- The long tip of one gripper finger on a bomb disposal robot. It hooks bags, lifts parcels and, with its twin, pinches a single wire.
- It is held between two finger plates, 22.5 mm apart. Datum: the plates' front edge. Each plate has 9 mm holes 16 and 46 mm behind it, on the rod's axis.
- A 3 mm rubber pad covers the gripping side for 63 mm behind the datum. It lies on the plates' edges, 11 mm from the axis, and on the rod.
- Each finger leans 1° toward its twin, so that the rods' tips meet before the pads do.
- A clamp screw presses on the opposite side, 29 mm behind the datum, up to 14.5 mm from the axis.
- Wanted: at least 180 mm beyond the plates.
- The finger closes with 520 N when shut and 1,120 N when wide open, possibly at the very tip.
- Outdoors, knocked about. 80 a year.

Worst case is the full closing force at the tip with the gripper wide open. The rod stands out 206 mm, so at the front screw the moment is 1,120 N × 222 mm = 249 N m. In a 28 mm bar, after its flats and screw hole are cut, that is about 145 MPa. Quenched and tempered 42CrMo4 has ample reserve for knocks.

The bar is sawn to 269 mm and then milled. Two flats bring the held end to 22.5 mm, so it fits between the plates and can't turn. A third flat, 11 mm from the axis, lies flush with the plates' edges and gives the pad an even bed. The back stays round, for the clamp screw.

Two M8 threads cross the held end and take screws from both plates.

Along the free length a shallow flat, 13 mm from the axis, leaves a land about 10 mm wide. Two such lands meet on a wire, where two round bars would let it roll out.

CAD program (FreeCAD, mm):

```python
"""Finger rod. Its axis is x, toward the tip; the plates' front edge is at x = 108, and the gripping side faces -y."""

import FreeCAD as App
import Part
from FreeCAD import Vector

X, Z = Vector(1, 0, 0), Vector(0, 0, 1)

LINK_GAP = 22.5
ROD_D = 28
ROD_FROM = 45
FINGER_L = 108
ROD_TIP = 314
ROD_SCREW_X = (62, 92)
GRIP_FLAT = 11
ROD_LAND = 13

rod = Part.makeCylinder(ROD_D / 2, ROD_TIP - ROD_FROM, Vector(ROD_FROM, 0, 0), X)

flat_length = FINGER_L + 0.5 - ROD_FROM
for z in (LINK_GAP / 2, -LINK_GAP / 2 - 10):
    rod = rod.cut(Part.makeBox(flat_length, 2 * ROD_D, 10, Vector(ROD_FROM, -ROD_D, z)))
rod = rod.cut(Part.makeBox(flat_length, 10, 2 * ROD_D, Vector(ROD_FROM, -GRIP_FLAT - 10, -ROD_D)))  # under the grip pad
rod = rod.cut(Part.makeBox(ROD_TIP - FINGER_L, 10, 2 * ROD_D, Vector(FINGER_L, -ROD_LAND - 10, -ROD_D)))

for x in ROD_SCREW_X:
    rod = rod.cut(Part.makeCylinder(8 / 2, LINK_GAP, Vector(x, 0, -LINK_GAP / 2), Z))

result = rod.removeSplitter()
Part.show(result)
```
